- Four of these fix a 0.65 kg instrument transformer to a flat plate, two at its front face and two at its back. The fitter pushes each in by hand, then screws it down with one M4 screw.
- Datum: the line where the case's face meets the plate.
- Pocket in the face: 10.2 mm wide and 3.4 mm high at the mouth, 12 mm deep, narrowing by 0.5 degree on every side. Its floor is 6.8 mm above the plate at the mouth.
- Facing pairs must stop the case sliding towards either face.
- The plate may stand at any angle; the worst-placed foot is then lifted with 6 N.
- Free plate in front of the face: 27 mm.
- Indoors, −5 to +50 °C, V-0.
- 80,000 a year.

A Z-shaped clip does the job: a sole on the plate, a riser that meets the case's face at the pocket's lip, and a tongue in the pocket. I mould it in PA6 with 30% glass, for stiffness under a screw head. It must be a flame-retardant grade rated V-0, as the common grade is only HB.

The tongue is 3 mm thick, 11 mm long and about 9.8 mm wide, so it enters by hand and stops short of the pocket's end. Its underside is 6.8 mm up and bears on the pocket's floor. Pushing it in takes 18 + 11 = 29 mm in front of the face, 2 mm more than the free plate, so the fitter pushes the feet in before he sets the case down in its place.

The riser leans 10 degrees, so both its faces release from a mould that opens straight up and down, and no slide is needed.

The sole reaches 18 mm out, with a 4.5 mm hole 11 mm from the face. That hole is the weakest section. With 6 N at the tongue's end the stress is 6 × 22 / 8.1 = 16 MPa, low for this material.

The model, in CadQuery:

```python
"""Foot. Sole, leaning riser, and a tongue that bears on the floor of its pocket; origin on the mounting plate, in the case's face."""

from math import radians, tan
import cadquery as cq

axis_h = 54  # the window's axis above the base
pin_draft = 0.5
foot_w = 10.2
foot_h = 3.4
foot_y = -45.5
foot_depth = 12
foot_t, foot_play, foot_sole, foot_lean, foot_hole_d, foot_hole_out = 3, 0.15, 18, 10, 4.5, 11
foot_rise = axis_h + foot_y - foot_h / 2
foot_underside = [(-foot_sole, 0), (-foot_rise * tan(radians(foot_lean)), 0), (0, foot_rise), (foot_depth - 1, foot_rise)]

toe, heel, knee, end = foot_underside
upper = [
    (end[0], end[1] + foot_t),
    (knee[0] - foot_t, knee[1] + foot_t),
    (heel[0] - foot_t, heel[1] + foot_t),
    (toe[0], toe[1] + foot_t),
]
riser_back = cq.selectors.BoxSelector(
    (-1, upper[2][0] - 0.1, upper[2][1] - 0.1),
    (1, upper[1][0] + 0.1, upper[1][1] + 0.1),
)

envelope = (
    cq.Workplane("XY")
    .rect(foot_w - 2 * foot_play, 3 * foot_sole)
    .extrude(foot_rise + 2 * foot_t, taper=pin_draft)
)
screw_hole = (
    cq.Workplane("XY", origin=(0, -foot_hole_out, -foot_t))
    .circle(foot_hole_d / 2)
    .extrude(3 * foot_t)
)

result = (
    cq.Workplane("YZ")
    .polyline(foot_underside + upper)
    .close()
    .extrude(foot_w, both=True)
    .edges("|X")
    .edges(riser_back)
    .fillet(foot_t / 2)
    .intersect(envelope)
    .cut(screw_hole)
)
```
